A robotic mower rests its nose on two free-running caster wheels. This part is the wheel's body, between its bearings and a soft tread.

- Datum: the wheel's centre and axis.
- Bearings: two, 6 × 19 × 6 mm, from 10 to 16 mm either side of the centre, pressed in from outside. A spacer 9 mm across joins their inner rings.
- Tread: injected over this part afterwards, under pressure, to 100 mm diameter and 35 mm width. It needs at least 6 mm of thickness at the crown and must not creep sideways.
- Each side is closed by a fixed disc of 39 mm radius, whose inner face lies 15.7 mm from the centre at its edge.
- Load: 147 N when one caster takes the whole machine's weight.
- Wet grass, fertiliser and grit.
- 8,000 a year.

Injecting the tread presses hard on the rim from outside, so the rim must be backed while that happens. That rules out a closed hollow wheel. I make an open one that the tread's mould can reach into from both sides, moulded in PP, which ignores water and fertiliser.

- A 3 mm web in the middle joins boss and rim, with eight ribs on each side. They end 12 mm from the centre, clear of the side discs.
- The rim is 27 mm wide and rises to 43.5 mm radius in the middle, which leaves 6.5 mm of tread. The tread wraps round both rim edges, so it cannot creep off.
- The boss is 32 mm long, flush with the bearings' outer faces.
- Moulded bores vary too much for a press fit. The seats are moulded small and bored to 18.91 mm, 0.09 mm under the bearing, each ending in a shoulder.

CAD program (CadQuery, mm):

```python
"""Caster hub."""

import math
import cadquery as cq

WALL = 3.0  # thickness of the web
DRAFT = 0.6
SLOPE = math.tan(math.radians(DRAFT))
CASTER_DISC_R = 39.5
CASTER_BEARING_Z, CASTER_SEAT_D, CASTER_RIM_W, CASTER_RIBS = 10, 18.91, 27, 8

CASTER_RIM = [(CASTER_DISC_R - 0.1, CASTER_RIM_W / 2), (CASTER_DISC_R + 2.6, CASTER_RIM_W / 2), (CASTER_DISC_R + 4, WALL / 2)]
CASTER_SEAT = [(CASTER_SEAT_D / 2, CASTER_BEARING_Z), (CASTER_SEAT_D / 2, CASTER_BEARING_Z + 5.6), (CASTER_SEAT_D / 2 + 0.4, CASTER_BEARING_Z + 6)]


def turned(profile):
    """A solid of revolution about z, from corners (r, z)."""
    return cq.Workplane("XZ").polyline(profile).close().revolve(360, (0, 0, 0), (0, 1, 0))


def ribs(a, b, t, tip):
    """Upright ribs from radius a to radius b, t thick at the height `tip`."""
    return (
        cq.Workplane("XY")
        .polarArray((a + b) / 2, 0, 360, CASTER_RIBS)
        .rect(b - a, t + 2 * SLOPE * tip)
        .extrude(tip, taper=DRAFT)
    )


def caster_hub():
    """A ribbed wheel, open on both sides so that the tread's mould backs its rim."""
    seat, web, inner = CASTER_BEARING_Z, WALL / 2, CASTER_DISC_R - 0.3
    half = [(8.2, 0), (8.4, seat), *CASTER_SEAT, (12, seat + 6), (12.2, web), (inner, web), *CASTER_RIM]
    wheel = turned([*half, *[(r, -z) for r, z in half[:0:-1]]]).rotate((0, 0, 0), (0, 0, 1), 180 / CASTER_RIBS)
    spokes = ribs(11, inner + 1.5, 1.6, CASTER_RIM_W / 2 - 1.5)
    return wheel.union(spokes).union(spokes.mirror("XY"))


result = caster_hub()
```
